Design the border frame of a hamper's swing-up floor. Datum: the pivot axis at the rear, at mid-width.

- The rear edge itself turns in three strip hinges, 4.7 mm bore and 25 mm long, centred at 0 and 170.5 mm each side.
- Four bearers are welded on top at 38.5 and 154 mm each side. Each puts 15 N on the rear edge.
- Lowered, the floor lies behind a 4 mm front rail centred 290 mm ahead. It must drop in freely, with 3 mm clear.
- It also lies between two 4 mm side rails, centred 200 mm each side and 2.2 mm below the pivot, and keeps them from folding inward.
- As it rises, it passes wire ends that reach in to 195.6 mm each side. It can shift 1.25 mm sideways.

Damp use, coated. 50,000 a year.

The rear edge has to be a round journal for a 4.7 mm bore, so the whole border is one loop of 4 mm wire, which leaves 0.7 mm for coat and play.

Between centres it is 385 mm wide and 283 mm deep. That leaves 3 mm to the front rail and 3.5 mm to each side rail, so that a side leaning inward soon meets the frame. The two overlap by only 1.8 mm in height, which needs a test. The wire ends are cleared by 1.1 mm when the floor is centred; pushed hard to one side, it can brush them.

The corners have a 6 mm centre-line radius. The straight rear run therefore extends 3.5 mm past the outer hinges.

An inner bearer's 15 N, between hinges 145.5 mm apart, gives about 51 MPa. The wire is C10C, bent from the coil and closed by a butt weld in the front run, away from the hinges.

The model, in FreeCAD:

```python
"""Floor frame. Closed by a butt weld. Lowered, it keeps the sides from folding inward.

The origin is at mid-width, 290 mm ahead of the pivot axis and level with it; +Y points to the rear.
"""

import math

import FreeCAD as App
import Part
from FreeCAD import Vector

FRAME_D = 4
BEND = 1.5  # centre-line radius, in wire diameters
DEPTH = 280  # between the front and rear uprights
RETURN = 20
LEAF_REACH = 10  # from the rear rail to the floor's pivot
FLOOR_W = 385
FLOOR_FRONT = 7  # 3 clear of the front rail, for the coat and the scatter of the walls' bends and welds
PIVOT_Y = DEPTH + RETURN - LEAF_REACH

d = FRAME_D
r = BEND * d
x = FLOOR_W / 2
m = r * (1 - math.sqrt(0.5))  # from the corner to the middle of the bend, along each axis

start = Vector(x, PIVOT_Y - r, 0)
p1 = Vector(x, FLOOR_FRONT + r, 0)
p2 = Vector(x - r, FLOOR_FRONT, 0)
p3 = Vector(-x + r, FLOOR_FRONT, 0)
p4 = Vector(-x, FLOOR_FRONT + r, 0)
p5 = Vector(-x, PIVOT_Y - r, 0)
p6 = Vector(-x + r, PIVOT_Y, 0)
p7 = Vector(x - r, PIVOT_Y, 0)

path = Part.Wire([
    Part.LineSegment(start, p1).toShape(),
    Part.Arc(p1, Vector(x - m, FLOOR_FRONT + m, 0), p2).toShape(),
    Part.LineSegment(p2, p3).toShape(),
    Part.Arc(p3, Vector(-x + m, FLOOR_FRONT + m, 0), p4).toShape(),
    Part.LineSegment(p4, p5).toShape(),
    Part.Arc(p5, Vector(-x + m, PIVOT_Y - m, 0), p6).toShape(),
    Part.LineSegment(p6, p7).toShape(),
    Part.Arc(p7, Vector(x - m, PIVOT_Y - m, 0), start).toShape(),
])

profile = Part.Wire([Part.Circle(start, Vector(0, -1, 0), d / 2).toShape()])

result = path.makePipeShell([profile], True, False, 1)
Part.show(result)
```
